- Closes the left side of a dividing head's housing, carries two switches, and locks the lever that frees the worm.
- Housing: a rebate 231.2 × 229.2 mm, 4 mm deep, corners R6.6, with iron wall behind. The cover ends flush. Datum below: the rebate's centre, x to the front, y up.
- Worm carrier: a 74 mm flange turning at (-52, -24).
- Screen hood: 61 mm wide, centred on x = 11, from y = 19 to 112. It stays on the housing when the cover comes off.
- Toggle switches: M12 necks at (86, -19) and (94, -93).
- Rating plate: 50 × 33 mm at (-86, 64).
- Cover screws: six M4 threads in the housing's wall, at (±88, ±108) and (±109, 22).
- Lever plunger: a 5.8 mm pin, 82 mm from the carrier's centre, entering 3.5 mm. It locks straight ahead (in mesh, little play) and 40° lower (released, play allowed). Side load 35 N.
- Oily hands and splash; 200 a year.

The cover has to fill a 4 mm rebate flush and leave room for a flange, a hood, two switches and a locking pin. It is flat, so it is laser cut from 4 mm 5052 sheet, 230 × 228 mm, which leaves 0.6 mm all round. The iron behind supports it, so it needs no ribs or folds.

The hood's opening runs out through the top edge. Closed, it would leave a strip only 1.4 mm wide above the hood. The carrier's hole is 78 mm, 2 mm clear of the flange, and 14 mm of sheet remains between it and the notch.

The plunger's hole in mesh is 6 mm, for 0.2 mm of play. The released hole is 7 mm, since there the worm only has to stay clear. At 35 N the pin presses on the sheet with 35/(5.8 × 3.5) = 1.7 MPa, so no steel bush is needed. Six M4 screws near the edge are countersunk 2.45 mm deep, to 9.4 mm across, which brings the heads flush. The head of an ISO 2009 screw is at most 8.4 mm across, but its cone, carried on to a sharp edge, measures up to 9.4 mm at the top, so in countersinks of 8.6 mm the heads would stand up to (9.4 - 8.6)/2 = 0.4 mm proud. The screws sit 6 mm from the edge, so 6 - 9.4/2 = 1.3 mm of sheet remains beside each countersink at the surface, and more below.

CAD program (CadQuery, mm):

```python
"""Side cover."""

import cadquery as cq
from math import cos, radians, sin

CENTRE_H = 150
HEAD_L = 250
BORE_D = 80
COVER_L = 230
COVER_H = 228
COVER_T = 4
COVER_R = 6
COVER_Z = 124
COVER_GAP = 0.6
COVER_SCREWS = [(u, v) for u in (-88, 88) for v in (-108, 108)] + [(-109, 22), (109, 22)]
SWITCHES = ((86, -19), (94, -93))
FRONT_BEARING = (50, 59.6, BORE_D, 32)
SPACER_L = 50
WHEEL_T = 20
FRONT_Y = 4
FRONT_SPACER = 30
HUB_L = 44
FRONT_END = FRONT_Y + FRONT_BEARING[3]
HUB_Y = FRONT_END + FRONT_SPACER
WHEEL_Y = HUB_Y + HUB_L + SPACER_L + WHEEL_T / 2
MAIN = (1.5, 50, 25)
ECCENTRIC = 7
SWING = 40
WORM_Z = CENTRE_H - (MAIN[0] * MAIN[1] + MAIN[2]) / 2
FLANGE_D = 74
PLUNGER_U = 82
PLUNGER_D = 6
HOOD_Y = 114
HOOD_Z = 143
HOOD_B = 61


def polar(r, angle):
    return cq.Vector(r * cos(radians(angle)), r * sin(radians(angle)))


CARRIER_Y = WHEEL_Y + ECCENTRIC
CARRIER_UV = (HEAD_L / 2 - CARRIER_Y, WORM_Z - COVER_Z)
HOOD_UV = (HEAD_L / 2 - HOOD_Y, HOOD_Z - COVER_Z)
PLUNGER_HOLES = [(cq.Vector(*CARRIER_UV) + polar(PLUNGER_U, a), PLUNGER_D + more) for a, more in ((0, 0), (-SWING, 1))]  # in mesh, and out of it


def cover_blank():
    hood = (
        cq.Workplane("XY")
        .box(HOOD_B + 2 * COVER_GAP, COVER_H, COVER_T, centered=(True, False, False))
        .edges("|Z")
        .fillet(1)
        .translate((HOOD_UV[0], HOOD_UV[1] - COVER_GAP, 0))
    )
    return (
        cq.Workplane("XY")
        .box(COVER_L, COVER_H, COVER_T, centered=(True, True, False))
        .edges("|Z")
        .fillet(COVER_R)
        .cut(hood)
        .faces(">Z")
        .workplane(origin=(0, 0, 0))
        .pushPoints([CARRIER_UV])
        .hole(FLANGE_D + 4)
        .faces(">Z")
        .workplane(origin=(0, 0, 0))
        .pushPoints(SWITCHES)
        .hole(12.3)
    )


result = (
    cover_blank()
    .faces(">Z")
    .workplane(origin=(0, 0, 0))
    .pushPoints(COVER_SCREWS)
    .cskHole(4.5, 9.4, 90)  # takes the full cone of an ISO 2009 M4 head
)
for at, d in PLUNGER_HOLES:
    result = result.faces(">Z").workplane(origin=(0, 0, 0)).center(at.x, at.y).hole(d)
```
